A servo crank swings the thumb of a prosthetic hand. We need the link between crank and thumb, ten a year.

- Pin distance: 31.3 mm.
- Datum: the crank's pin. Here the link turns on a brass bush, 2.66 mm thick and 4.2 mm long, with a 0.3 mm flange at one end and a screw head at the other.
- At the thumb, 31.3 mm away, it turns on a plain M2 screw in a fork with a 4.3 mm gap.
- The crank's hub, 8 mm across, stands in the link's plane, 13.8 mm from the crank's pin. With the thumb fully in, the angle between crank and link closes to 28.5 degrees.
- Load: up to 27 N, push or pull, at servo stall.

The hub is the problem. With the thumb fully in, the line between the pins passes 13.8 × sin 28.5° = 6.6 mm from the hub's centre. A straight bar 4.4 mm wide would clear the hub by only 0.4 mm. I bow the link 1.5 mm away, 11 mm from the crank's pin, and the gap grows to about 1.8 mm.

The bow adds bending: 27 N over 16.3 mm² plus 27 × 1.5 / 11.9 mm³ gives 5 MPa. Printed PLA carries that easily. The link is printed flat, so the layers run along the load.

Its thickness is 3.7 mm, which leaves 0.1 mm at each face on the bush and 0.3 mm in the fork. The eyes are 5.8 mm across. One is drilled to 2.7 mm for the bush, the other to 2.05 mm for the screw.

CAD program (OpenSCAD, mm):

```openscad
// Swing link.

$fn = 96;

PIVOT = 2.05;  // running bore on an M2 screw
BUSH_EYE = 2.7;
END_PLAY = 0.1;
FLANGE_T = 0.3;
LONG_BUSH = 4.2;
LUG = 2.9;
CRANK_PIN = [-22.1, -19.8];
ARM_PIN = [7.2, -8.9];
CRANK_LANE = [-4.9, -1];
SWING_LINK_W = 4.4;
SWING_LINK_BOW = [11, 1.5];
SWING_LINK_LANE = [CRANK_LANE[1] + FLANGE_T + END_PLAY, CRANK_LANE[1] + LONG_BUSH - END_PLAY];
SWING_LINK_L = norm(ARM_PIN - CRANK_PIN);

function centre(spot) = [spot[0], spot[1]];

// Direction of the normal to the string between two circles
function normal(a, b) =
    let (d = centre(b) - centre(a))
    atan2(d[1], d[0]) - acos((a[2] - b[2]) / norm(d));

// Angle from come to go, anticlockwise for way = 1, clockwise for way = -1
function turn(come, go, way) = way * (((way * (go - come)) % 360 + 360) % 360);

// The face inside a string drawn anticlockwise round circles [u, v, r]; r < 0 is a hollow.
module outline(spots) {
    n = len(spots);
    polygon([
        for (k = [0 : n - 1])
            let (
                c = centre(spots[k]),
                r = spots[k][2],
                come = normal(spots[(k + n - 1) % n], spots[k]),
                go = normal(spots[k], spots[(k + 1) % n]),
                sweep = turn(come, go, sign(r)),
                steps = max(2, ceil(abs(sweep) / 360 * $fn))
            )
            for (i = [0 : steps])
                let (a = come + sweep * i / steps)
                c + r * [cos(a), sin(a)]
    ]);
}

module bar(length, eye, thick, spots, bores) {
    linear_extrude(thick)
        difference() {
            union() {
                outline(spots);
                for (x = [0, length])
                    translate([x, 0]) circle(eye);
            }
            for (i = [0, 1])
                translate([i * length, 0]) circle(d = bores[i]);
        }
}

// bowed round the crank's hub
bow = SWING_LINK_BOW[0];
sag = SWING_LINK_BOW[1];
r = SWING_LINK_W / 2;

bar(SWING_LINK_L, LUG, SWING_LINK_LANE[1] - SWING_LINK_LANE[0],
    [[0, 0, r], [bow, -sag, r], [SWING_LINK_L, 0, r], [bow, r - sag + 4, -4]],
    [BUSH_EYE, PIVOT]);
```
